- Locks a removable syringe head into its carrier by hand, one on each side, and lifts it into its exact height.
- Datum: the carrier's outer face on the axis of its hole.
- Carrier: a 90° conical seat, 9 mm wide at the face and narrowing to 6 mm.
- Head: M5 thread from 2.5 to 7.5 mm behind the face. Before tightening it lies 0.2 mm low.
- Around the left knob: a fixed cover 13 mm from the axis toward the machine's rear, and the cover of a movable arm 26 mm out from the face, until that arm is lowered.
- Crosswise load: at most 110 N for each knob, from plunger drag and the head's weight.
- Must work with gloved fingers, without tools, amid salt splashes.
- 120 a year.

A plain screw would clamp the head wherever it happened to lie. A 90° cone under the knob centres itself in the carrier's seat as it tightens, and so lifts the head by the missing 0.2 mm.

The cone grows from 6.6 to 10 mm. Seated, it holds the grip's face 0.5 mm off the carrier, so only the cone bears. The M5 stud is 7 mm long and passes right through the head's 5 mm of thread.

Under the cone the thread has a relief, 3.8 mm in diameter. It bridges the joint between carrier and head and is the weakest section: 110 N at about 1.9 mm bends it with 39 MPa.

The grip is 20 mm in diameter and 19.3 mm long, with 0.8 mm chamfers. Everything but its knurl is round about one axis, so the knob is turned in one piece from 316 stainless, and knurled on the same lathe.

On the left, 3 mm stay free to the rear of the grip and 6 mm beyond its end. The arm must be lowered first; then thumb and finger reach in from the front, above and below the grip, and roll it.

A smooth grip would be too slippery for wet gloves. On a 90° cone, 110 N crosswise takes up to 110 N along the stud, or about 0.2 N m at a friction of 0.2. With the same friction at the grip, that is a pinch of 50 N, all that many hands can give. So the grip has a straight knurl of 1 mm pitch, 0.4 mm deep, whose ridges lie square to the twist. Their 45° flanks hold (1 + 0.2) / (1 - 0.2), or 1.5 times what presses on them. If only a quarter of the pinch bears on flanks, the grip holds 0.25 x 1.5 + 0.75 x 0.2, or about half of the pinch, and 20 N will do. The ridges keep flats 0.2 mm wide, to spare the gloves, and run out in the chamfers.

303 stainless would be easier to turn, but the sulphur that makes it so also lets salt splashes pit it. The knob is therefore made from 316, with grease on its thread, because the head's thread is stainless too and the two could seize.

The part in build123d (millimetres):

```python
"""Knob of 316 stainless, with its grip upward. z = 0 is the cone's narrow end, 1.2 mm behind the carrier's outer face when seated."""

from build123d import *

ADD = Mode.ADD
KNOB_D = 20
KNOB_L = 21
KNOB_THREAD = 5
KNOB_STUD = 7
KNOB_CONE = (6.6, 10)


def turned(profile, places=(Location(),), mode=ADD):
    """Revolves a profile of (radius, z) about the z axis of each place."""
    solid = Solid.revolve(Face(Wire.make_polygon([(r, 0, z) for r, z in profile])), 360, Axis.Z)
    add([solid.moved(place) for place in places], mode=mode)


def threaded_end(d, length, relief):
    """The profile of a male thread under a shoulder at z = 0, with its relief (diameter, width) and its chamfer."""
    root = relief[0] / 2
    return [(root, 0), (root, -relief[1]), (d / 2, -relief[1]), (d / 2, d / 2 - root - length), (root, -length), (0, -length)]


KNOB_CHAMFER, KNOB_RELIEF, KNOB_FACE = 0.8, (3.8, 1.3), (KNOB_CONE[1] - KNOB_CONE[0]) / 2
KNURL_GROOVES, KNURL_DEPTH = 63, 0.4  # a pitch of 1 mm round the grip

r, c = KNOB_D / 2, KNOB_CHAMFER
with BuildPart() as knob:
    turned([(0, KNOB_L), (r - c, KNOB_L), (r, KNOB_L - c), (r, KNOB_FACE + c), (r - c, KNOB_FACE), (KNOB_CONE[1] / 2, KNOB_FACE),
            (KNOB_CONE[0] / 2, 0), *threaded_end(KNOB_THREAD, KNOB_STUD, KNOB_RELIEF)])
    with BuildSketch(Plane.XY.offset(KNOB_FACE)):  # 90 degree grooves, which run out in the chamfers
        with PolarLocations(r, KNURL_GROOVES):
            RegularPolygon(KNURL_DEPTH, 4)
    extrude(amount=KNOB_L - KNOB_FACE, mode=Mode.SUBTRACT)

result = knob.part
```
